A robot's batteries come out through a hatch in its deck, which needs a cover that keeps out rain and the water hose.

- Deck opening: 272 mm across the robot and 218 mm along it, with 6 mm corners, in a flat 10 mm aluminium deck.
- Eight M5 threads surround it: at the corners of a rectangle of 289 × 235 mm, and halfway along each side.
- A foam gasket, 3 mm thick, lies under the cover and is squeezed to 2 mm. Steel rings round the screws stop it there.
- Behind the hatch, cable sockets begin 129 mm from its centre.
- The cover comes off with a hex key, and is handled with bare hands.
- Build rate: 25 a year.

The gasket seals only if the cover stays flat between its screws, up to 144.5 mm apart. A plain 5 mm plate of 5052-H32 is stiff enough for soft foam. It needs no folded rim, which would hold water and cost a second operation.

The plate overlaps the opening by 17 mm on every side, so it measures 306 × 252 mm. The screws then run down the middle of the overlap, with gasket on both sides of them. Toward the sockets the edge ends at 126 mm, 3 mm short of them.

The eight holes are 5.5 mm. The stop rings carry the screws' clamping force, so the plate isn't bent down between them as the screws are tightened.

It is laser cut, the edges are broken on both faces for the hands, and it is painted.

The part in FreeCAD (millimetres):

```python
"""Battery cover."""

import FreeCAD as App
import Part
from FreeCAD import Vector

CLEAR = {3: 3.4, 4: 4.5, 5: 5.5, 6: 6.6, 8: 9, 10: 11}
COVER_T, COVER_LAP = 5, 17
HATCHES = {"battery": (3, 272, 218, 3, 3), "service": (385, 220, 400, 3, 5)}  # middle y, opening, screws across, along


def hatch_screws(name):
    _, w, h, nx, ny = HATCHES[name]
    w, h = w + COVER_LAP, h + COVER_LAP
    return [(w * (i / (nx - 1) - 0.5), h * (j / (ny - 1) - 0.5)) for i in range(nx) for j in range(ny) if i in (0, nx - 1) or j in (0, ny - 1)]


def holes(points, d):
    return [Part.makeCylinder(d / 2, t + 2, Vector(x, y, -1)) for x, y in points]


name = "battery"
t = COVER_T

_, w, h, *_ = HATCHES[name]
width, height = w + 2 * COVER_LAP, h + 2 * COVER_LAP
plate = Part.makeBox(width, height, t, Vector(-width / 2, -height / 2, 0))
plate = plate.makeFillet(8, [e for e in plate.Edges if abs(e.CenterOfMass.z - t / 2) < 1e-6])
plate = plate.cut(holes(hatch_screws(name), CLEAR[5]))

result = plate
Part.show(result)
```
